Body tube of a small servo motor, shedding 106 W to still air. Datum: front face, z rearward, x right and y up seen from the rear. Length 138.

- Stator: steel, 116.18 outside, enters from the front, sits at z 35 to 99, must stay tight at 100 °C. Coil ends are 113 across. An M5 screw on top at z 67 clocks it; the rating plate, 44 × 76, is glued over its hole.
- End shields: spigots 116.95, 7 long, O-rings for 117 bores. Front, four M6 at radius 66, 30° from x; rear, four M4 at (56, 30); both repeat every 90°. A 3 mm pin at (-17, 60) in each end.
- Top, 64.5 above the axis: a 42 square box at z 114 on four M3, 26.97 apart, outside its seal. Lead hole 12 at z 120. M4 earth screw at x 5, z 106.5.
- Washers 20 across, on a 145 circle at 45°, must pass the corners.

Width limit 130; 3,000 a year.

The section can stay the same over all 138 mm, so I extrude it in 6063-T6. A casting would need draft that the bore then has to remove.

The stator seat is bored to 116, 0.18 under the stator. At 100 °C the aluminium has gained 116 × 11e-6 × 80 = 0.10 mm on the steel, so the fit still grips. Behind the seat the extruded bore stays at 114.5. That leaves a 0.75 mm ledge to stop the stack and still clears the coil ends.

Cooling grooves 5 mm wide deepen from 2.5 to 11 mm towards the corners, so their floors follow the bore with 4 mm of wall at the seat. Beside the end screws they are only 2.5 deep. The middle 49 mm of the roof stays smooth for the box, and its M3 threads are blind so that they don't leak. The cut-back corners clear the washers by 0.6 mm.

CAD program (FreeCAD, mm):

```python
"""Frame."""

import math
import FreeCAD as App
import Part
from FreeCAD import Vector

LEAD = 0.5  # lead-in chamfers
TAP_PITCH = {3: 0.5, 4: 0.7, 5: 0.8, 6: 1.0}
FLANGE = 130
FLANGE_T = 12
SHIELD_SCREW_R = 66
SHIELD_SCREW_ANGLE = 30
REGISTER_D = 117
REGISTER_DEPTH = 8
DOWEL_D = 3
DOWEL_LEN = 10
CLOCK_PIN = (-17, 60)
CLOCK_PIN_PROUD = 3
FRAME_AT = FLANGE_T
FRAME_LEN = 138
HALF = 64.5  # axis to the flats
LOBE = 38.5  # half the width of a flat
RELIEF = 49  # where the corner's slope begins; it clears the 20 mm washer of a mounting bolt
SEAM = 0.8  # the chamfer that marks the joint with the rear shield
GROOVE_W = 5
GROOVES = ((4, 2.5), (11, 3), (20, 5), (27, 7.5), (34, 11))  # distance from the middle, depth
GROOVE_SHALLOW = 2.5  # over the screws
PLATFORM = 24.5  # half the width of the smooth roof
EXTRUDED_BORE = 114.5
FRAME_THREAD = 13
STATOR_AT = 47
STATOR_D = 116
SHEET = 0.5
SHEETS = 128
STACK = SHEET * SHEETS
LOCK_AT = STATOR_AT + STACK / 2
REAR_SCREW = (56, 30)
REAR_THREAD = 10.5
POWER_AT = 126
BLOCK_THREAD = 5.8  # blind, since the screws pass outside the O-ring
BUSH_AT = POWER_AT + 6
BUSH_D = 12
EARTH_X, EARTH_AT = -5, POWER_AT - 7.5
POWER_SHELL = (34.9, 26.97, 28.575, 24.1, 25.4, 2.4, 0)  # the connector on the box; only the second figure, the spacing of the M3 screws, is used here
X, Y, Z = Vector(1, 0, 0), Vector(0, 1, 0), Vector(0, 0, 1)


def polar(radius, angle):
    return radius * math.cos(math.radians(angle)), radius * math.sin(math.radians(angle))


def ring_of(count, radius, angle=0):
    return [polar(radius, angle + k * 360 / count) for k in range(count)]


def pinwheel(x, y):
    return [(x, y), (-y, x), (-x, -y), (y, -x)]


SHIELD_SCREWS = ring_of(4, SHIELD_SCREW_R, SHIELD_SCREW_ANGLE)
REAR_SCREWS = pinwheel(*REAR_SCREW)
POWER_SCREWS = pinwheel(POWER_SHELL[1] / 2, POWER_SHELL[1] / 2)


def turned(points):
    """A half section (radius, z) revolved about z."""
    corners = [Vector(r, 0, z) for r, z in points]
    return Part.Face(Part.makePolygon(corners + corners[:1])).revolve(Vector(), Z, 360)


def rounded(points, radius):
    """A closed outline in XY with all its corners rounded."""
    corners = [Vector(x, y, 0) for x, y in points]
    arcs = []
    for i, corner in enumerate(corners):
        a = (corners[i - 1] - corner).normalize()
        b = (corners[(i + 1) % len(corners)] - corner).normalize()
        half_angle = a.getAngle(b) / 2
        setback = radius / math.tan(half_angle)
        middle = (a + b).normalize() * (radius / math.sin(half_angle) - radius)
        arcs.append((corner + a * setback, corner + middle, corner + b * setback))
    edges = []
    for i, arc in enumerate(arcs):
        edges.append(Part.LineSegment(arcs[i - 1][2], arc[0]).toShape())
        edges.append(Part.Arc(*arc).toShape())
    return Part.Wire(edges)


def outline_corners(inset=0):
    """The square with relieved corners that frame and rear shield share."""
    half, lobe, relief = HALF - inset, LOBE - inset, RELIEF - inset * (math.sqrt(2) - 1)
    quarter = [(half, -lobe), (half, lobe), (relief, lobe), (lobe, relief)]
    return [pinwheel(*point)[k] for k in range(4) for point in quarter]


def tapped(size, depth):
    """A blind tapped hole from z = 0 down, drilled two pitches deeper than its thread."""
    pitch = TAP_PITCH[size]
    core, bottom = (size - pitch) / 2, -depth - 2 * pitch
    return turned([(0, 0), (size / 2, 0), (size / 2, -depth), (core, -depth), (core, bottom), (0, bottom - 0.6 * core)])


def drilled(d, depth):
    """A blind hole from z = 0 down, with the drill's point."""
    return turned([(0, 0), (d / 2, 0), (d / 2, -depth), (0, -depth - 0.3 * d)])


def frame_section():
    grooves = sorted((sign * offset, depth) for offset, depth in GROOVES for sign in (-1, 1))
    points = []
    for side in range(4):
        quarter = [(HALF, -LOBE)]
        for y, depth in grooves:
            if side == 1 and abs(y) < PLATFORM:
                continue
            deep = GROOVE_SHALLOW if y > PLATFORM else depth
            low, high = y - GROOVE_W / 2, y + GROOVE_W / 2
            quarter += [(HALF, low), (HALF - deep, low), (HALF - deep, high), (HALF, high)]
        quarter += [(HALF, LOBE), (RELIEF, LOBE), (LOBE, RELIEF)]
        points += [pinwheel(*point)[side] for point in quarter]
    return Part.Face(rounded(points, 0.6))


STATOR_SEAT = (STATOR_AT - FRAME_AT - 2, STATOR_AT - FRAME_AT + STACK)  # from the frame's front end
BLOCK_TAPS = [(x, POWER_AT - FRAME_AT + z) for x, z in POWER_SCREWS]  # x, z
ROOF_HOLES = [(-EARTH_X, EARTH_AT - FRAME_AT, 4), (0, LOCK_AT - FRAME_AT, 5), (0, BUSH_AT - FRAME_AT, BUSH_D)]  # earth screw, stator screw, leads


def frame_seam():
    """What a chamfer round the outline takes off the frame's rear end."""
    box = Part.makeBox(2 * FLANGE, 2 * FLANGE, 2 * SEAM, Vector(-FLANGE, -FLANGE, FRAME_LEN - 2 * SEAM))
    wires = []
    for z, inset in ((FRAME_LEN - 2 * SEAM, -SEAM), (FRAME_LEN, SEAM)):
        corners = [Vector(x, y, z) for x, y in outline_corners(inset)]
        wires.append(Part.makePolygon(corners + corners[:1]))
    return box.cut(Part.makeLoft(wires, True, True))


register, seat, rear = REGISTER_D / 2, STATOR_D / 2, FRAME_LEN - REGISTER_DEPTH
bore = [
    (0, 0), (register + LEAD, 0), (register, 3 * LEAD), (register, STATOR_SEAT[0]), (seat, STATOR_SEAT[0] + 3 * LEAD), (seat, STATOR_SEAT[1]),
    (1, STATOR_SEAT[1]), (1, rear), (register, rear), (register, FRAME_LEN - 3 * LEAD), (register + LEAD, FRAME_LEN), (0, FRAME_LEN),
]

frame = frame_section().extrude(Vector(0, 0, FRAME_LEN))
frame = frame.cut(Part.makeCylinder(EXTRUDED_BORE / 2, FRAME_LEN))
frame = frame.cut(turned(bore))
frame = frame.cut(frame_seam())

holes = []
for x, y in SHIELD_SCREWS:
    holes.append(tapped(6, FRAME_THREAD).rotated(Vector(), X, 180).translated(Vector(x, y, 0)))
for x, y in REAR_SCREWS:
    holes.append(tapped(4, REAR_THREAD).translated(Vector(x, y, FRAME_LEN)))
pin_hole = drilled(DOWEL_D, DOWEL_LEN - CLOCK_PIN_PROUD + 1)
holes.append(pin_hole.rotated(Vector(), X, 180).translated(Vector(*CLOCK_PIN, 0)))
holes.append(pin_hole.translated(Vector(*CLOCK_PIN, FRAME_LEN)))
for x, z in BLOCK_TAPS:
    holes.append(tapped(3, BLOCK_THREAD).rotated(Vector(), X, -90).translated(Vector(x, HALF, z)))
for x, z, d in ROOF_HOLES:
    holes.append(Part.makeCylinder(d / 2, HALF / 4, Vector(x, HALF, z), -Y))
for hole in holes:
    frame = frame.cut(hole)

result = frame.removeSplitter()
Part.show(result)
```
